This part closes the upper end of a robot's spring balancer and joins it to the eye it hangs from. Count depths from the tube's end face. The tube is 112 mm outside and 100 inside, with an M102 × 2 thread from 5 to 26 mm deep and a plain 103 mm mouth above it. The eye's centre stands 53 mm above; its M30 × 2 stud reaches 24 mm down, and its jam nut needs a flat seat. A guide rod, 20 mm across and 400 long, must hang on the axis, with its lower end at least 400 mm deep. The piston that slides on it rises to 27 mm deep; its top has an open cup 46 mm wide and 55 deep. The pull is 3 kN. Two balancers per robot make 120 a year. The hall is dusty.

Everything here lies on one axis, so the head is turned from C45 bar. A rim of 112 × 6 mm sits on the tube's end, and below it an M102 × 2 thread enters 22 mm. The eye's stud screws into an M30 × 2 thread 33 mm deep from the top, 3 mm deeper than the stud goes. At 3 kN both threads are lightly loaded.

The guide rod needs a long seat to hang straight, but the piston rises to within 5 mm of the threaded disc. I therefore put the seat in a 42 mm nose that dips into the piston's cup with 2 mm to spare all round. The balancer needn't grow for it.

The rod is pressed 44 mm deep into a 19.96 mm bore and stops against a shoulder with a 15 mm hole. Its lower end then hangs 434 mm deep. The nose keeps 11 mm of wall round the rod, and its end clears the cup's floor by about 4 mm.

Off the robot, the balancer's springs close that gap and press the piston against the nose. They are then still squeezed by 67 mm, at 9 N/mm together, which makes 0.6 kN. Whoever unscrews the head has 0.45 kN behind it when the thread lets go, 17 mm further on. A plain top would give no warning of this. The head's top is therefore stamped beside the jam nut, clear of its seat, in 5 mm letters 0.5 mm deep: "Spring loaded, open only in a fixture".

The model, in build123d:

```python
"""Barrel head: z = 0 is its top and z points up to the eye, so the tube's end face lies at z = -6."""

from dataclasses import dataclass
from build123d import *

LIGHT_PRESS = 0.04
BARREL_D = 112
BARREL_TOP = 47
ROD_END_LENGTH = 77
ROD_END_THREAD = (30, 2)
BARREL_THREAD, BARREL_RIM, HEAD_LENGTH, HEAD_NOSE_D, FOOT_LENGTH = (102, 2), 6, 84, 42, 28
PULL_ROD_BORE = 28
GUIDE_D = 20
GUIDE_SEAT = 44
GUIDE_STOP = (15, 4)
WARNING = [("Spring loaded,", 40), ("open only in a fixture", 31)]  # each line's y, beside the jam nut


def lathed(points, place=Pos(), mode=Mode.ADD):
    """A body of revolution through points (diameter, z)."""
    section = Face(Wire.make_polygon([(d / 2, 0, z) for d, z in points]))
    return revolve(place * section, Axis.Z.located(place), mode=mode)


@dataclass
class Stamp:
    """Lines of letters (text, y), stamped into the top at z = 0."""

    lines: list
    height: float
    depth: float

    def cut(self):
        with BuildSketch(mode=Mode.PRIVATE) as sketch:
            for text, y in self.lines:
                with Locations((0, y)):
                    Text(text, self.height / 0.72)  # a capital is 0.72 of the font's size high
        extrude(sketch.sketch, amount=self.depth, dir=(0, 0, -1), mode=Mode.SUBTRACT)


@dataclass
class Round:
    """A turned piece: steps (diameter, from, to) up its axis, outside and inside. threads: (male, diameter, pitch, from, to)."""

    outside: list
    inside: list = ()
    threads: list = ()
    cuts: list = ()
    grooves: list = ()
    edge: float = 0.8

    def contour(self, steps, way):
        """The points (diameter, z) of one side, with every outside corner chamfered."""
        points = []
        for k, (d, start, end) in enumerate(steps):
            before, after = (steps[j][0] if 0 <= j < len(steps) else None for j in (k - 1, k + 1))
            for z, other, into in ((start, before, 1), (end, after, -1)):
                edge = 0 if not d else self.edge if other is None else min(self.edge, max(way * (d - other), 0) / 4)
                points += [(d - 2 * way * edge, z), (d, z + into * edge)][::into] if edge > 0.35 else [(d, z)]
        return list(dict.fromkeys(points))

    def shape(self):
        bore = self.inside or [(0, self.outside[0][1], self.outside[-1][2])]
        with BuildPart() as part:
            lathed(self.contour(self.outside, 1) + self.contour(bore, -1)[::-1])
            for feature in (*self.grooves, *self.cuts):
                feature.cut()
        return part.part

    def listed(self):
        return [{"male": male, "d": d, "pitch": pitch, "from": (0, 0, start), "to": (0, 0, end)} for male, d, pitch, start, end in self.threads]


RUN_OUT = 5
STUD_DEPTH = ROD_END_LENGTH - BARREL_TOP + 3
GUIDE_TOP = GUIDE_SEAT - HEAD_LENGTH
BARREL_HEAD = Round([(HEAD_NOSE_D, -HEAD_LENGTH, -FOOT_LENGTH), (BARREL_THREAD[0], -FOOT_LENGTH, -BARREL_RIM), (BARREL_D, -BARREL_RIM, 0)],
                    [(GUIDE_D - LIGHT_PRESS, -HEAD_LENGTH, GUIDE_TOP), (GUIDE_STOP[0], GUIDE_TOP, GUIDE_TOP + GUIDE_STOP[1]), (PULL_ROD_BORE, GUIDE_TOP + GUIDE_STOP[1], -STUD_DEPTH),
                     (ROD_END_THREAD[0], -STUD_DEPTH, 0)],
                    [(True, *BARREL_THREAD, -FOOT_LENGTH, 1 - BARREL_RIM - RUN_OUT), (False, *ROD_END_THREAD, 0, -STUD_DEPTH)], cuts=[Stamp(WARNING, 5, 0.5)], edge=1)

result = BARREL_HEAD.shape()
```
